Oxygen with ozone, at 1.4 to 3 bar absolute, rises through this part of a solenoid valve, and a flat PCTFE pad shuts it off with 2 N from a spring of 8 N/mm while the far side is near vacuum. Measured from the floor of a valve chamber, it is held in a 6.5 mm reamed bore 5.5 mm deep in a 316L block and meets the pad 2.05 ± 0.01 mm above the floor; a drain hole opens in the floor from 4.7 mm off the axis, and the pad's 8 mm holder hangs 2.35 mm up. A guide spring of 1.3 N/mm works beside the first, and is flat and adds no force when the pad is shut at that height. The pad lifts by up to 0.25 mm, 4000 sccm must then reach a nozzle with a 0.75 mm throat, and 1,000 are needed a year.

Gas force sets the size of the opening. On a mean diameter of 1.5 mm, 3 bar pushes with 0.3 x π x 1.5²/4 = 0.53 N against the spring's 2 N; a 3 mm circle would give 2.1 N and lift the pad. The 1.3 mm bore still has three times the throat's area.

The rim is 1.7 mm outside, so its land is 0.2 mm wide. The remaining 1.47 N on 0.94 mm² presses the pad at 1.6 MPa.

The part is turned in 316L, which resists ozone. Its 6.53 mm shank is a press fit, with a chamfer to lead it in, and goes in chilled so that it does not gall. An 8.5 mm shoulder stops it on the floor and stays 0.45 mm clear of the drain.

An error in height bends both springs and changes the closing force by 8 + 1.3 = 9.3 N/mm. The rim is therefore turned 0.05 mm high and lapped down, parallel to the shoulder.

CAD program (build123d, mm):

```python
"""Seat."""

from build123d import *

EDGE = 0.3
SEAL_Z = 31
RIDGE_H = 0.3
CHAMBER_Z = 25
PRESS_D = 6.53
SHANK_L = 4.5
LIP_H = 1
SEAT_D = 8.5
SEAT_BORE = 1.3
SEAT_RIM = 1.7
RIM_H = 0.3
PRELOAD = 0.25
PAD_H = 2
PAD_POCKET = 1.7
PLUG_H = 4.2
HUB_Z = RIDGE_H + PRELOAD
PAD_Z = HUB_Z - PLUG_H + PAD_POCKET - PAD_H
SEAT_H = SEAL_Z + PAD_Z - CHAMBER_Z
STAND = (Align.CENTER, Align.CENTER, Align.MIN)
CUT = Mode.SUBTRACT


def boss(d, z0, z1, mode=Mode.ADD):
    with Locations((0, 0, z0)):
        Cylinder(d / 2, z1 - z0, align=STAND, mode=mode)


def bore(d, z0, z1):
    boss(d, z0, z1, CUT)


def cone(d0, d1, z0, z1, mode=Mode.ADD):
    with Locations((0, 0, z0)):
        Cone(d0 / 2, d1 / 2, z1 - z0, align=STAND, mode=mode)


def rim(d, *heights):
    """The circular edges of that diameter at those heights."""
    return [e for e in edges().filter_by(GeomType.CIRCLE)
            if abs(e.radius - d / 2) < 0.001 and any(abs(e.arc_center.Z - z) < 0.001 for z in heights)]


height = SEAT_H

with BuildPart() as p:
    boss(PRESS_D, -SHANK_L, 0)
    boss(SEAT_D, 0, LIP_H)
    cone(SEAT_RIM + 2 * (SEAT_H - RIM_H - LIP_H), SEAT_RIM, LIP_H, SEAT_H - RIM_H)
    boss(SEAT_RIM, LIP_H, height)
    bore(SEAT_BORE, -SHANK_L, height)
    chamfer(rim(PRESS_D, -SHANK_L), EDGE)

result = p.part
```
